The side frame of a driverless load carrier has an upper and a lower rail, both 40 mm square steel tube, one directly above the other. We need the uprights between them. Near the frame's ends, a cross tube of the same size and height takes the lower rail's place. Taking the lower rail's top face as zero, the upper rail's underside is at 206 mm. The rails' outer faces lie in one plane, and a sheet skin runs flat over them, so nothing may stand proud of that plane.

Some uprights also carry the end of a 40 mm square cross tube, which butts on the inner face, centred at 152 mm. It brings down up to 1.5 kN. The finished frame passes through a paint oven. We need 960 a year, all alike.

The gap fixes the length at 206 mm, and the flat skin suggests the rails' own width. I use 40 × 40 × 3 square tube in S235, sawn square and welded at both ends. It needs no end preparation, and it comes from the same stock as the rails.

The load is small. 1.5 kN acting 20 mm off the tube's axis gives 30 N m. On a section modulus of 4,700 mm³ that is 6 MPa, and the direct load adds about 4 MPa.

The tubes above and below close both ends, so the air inside would be trapped during welding and in the oven. A 4 mm vent at mid-length lets it out. It is in one wall only, and that wall is set facing inboard, away from the skin. With the vent at mid-length the post can go in either end up.

The part in CadQuery (millimetres):

```python
"""Post, lying along X with the origin at its middle. The lower rail's top face is at one end, 103 mm from the origin; the vented wall, at -Z, is set inboard."""

import cadquery as cq

TOP = 318
SKIN = 2
UNDER_TOP = TOP - SKIN
TUBE = 40
TUBE_WALL = 3
TUBE_R = 6
VENT = 4
LOW_Z = 50
HIGH_Z = UNDER_TOP - TUBE / 2
POST_L = HIGH_Z - LOW_Z - TUBE
length = POST_L
vented = True

bore = (
    cq.Workplane("XY")
    .box(length, TUBE - 2 * TUBE_WALL, TUBE - 2 * TUBE_WALL)
    .edges("|X")
    .fillet(TUBE_R - TUBE_WALL)
)
tube = cq.Workplane("XY").box(length, TUBE, TUBE).edges("|X").fillet(TUBE_R).cut(bore)
if vented:
    vent = cq.Workplane("XY", origin=(0, 0, -TUBE / 2)).cylinder(3 * TUBE_WALL, VENT / 2)
    tube = tube.cut(vent)

result = tube
```
